A robot's driven wheel hangs on a sprung arm. When the robot is lifted, the arm drops along a fixed vertical post, and this part ends the drop quietly.
- The post is 10 mm in diameter and carries a 22 mm washer at its lower end.
- The arm's flat underside has a 15 mm hole round the post. On level ground it stands 18 mm above the washer.
- The arm must be free to drop at least 12 mm.
- It lands tilted by about 3°, with 150 N.
- Dry, indoors, some floor dust.
- 80 a year.

The arm lands tilted, so a hard stop would take the blow on one edge. Rubber gives way until more of the face bears. A plain ring is enough, and at 80 a year it is laser-cut from 5 mm sheet with no mould.

The outside is 22 mm, the same as the washer, so the ring is backed everywhere. It overlaps the arm's 15 mm hole by 3.5 mm all round. That leaves 203 mm² of contact, and 150 N gives 0.7 MPa once the ring has settled, which rubber carries easily. The bore is 10.4 mm and slips over the post. With 5 mm of the 18 used, the arm keeps 13 mm of drop, or about 12.3 at the post because it lands tilted.

The model, in build123d:

```python
"""Rocker stop."""

from functools import cache
from build123d import *

GUIDE_NECK = 10
ROCKER_STOP = (22, 5)
LOW = (Align.CENTER, Align.CENTER, Align.MIN)
CUT = Mode.SUBTRACT


def rod(d, z0, z1, mode=Mode.ADD):
    with Locations((0, 0, min(z0, z1))):
        Cylinder(d / 2, abs(z1 - z0), align=LOW, mode=mode)


@cache
def make_rocker_stop():
    with BuildPart() as stop:
        rod(ROCKER_STOP[0], 0, ROCKER_STOP[1])
        rod(GUIDE_NECK + 0.4, 0, ROCKER_STOP[1], CUT)
    return stop.part


result = make_rocker_stop()
```
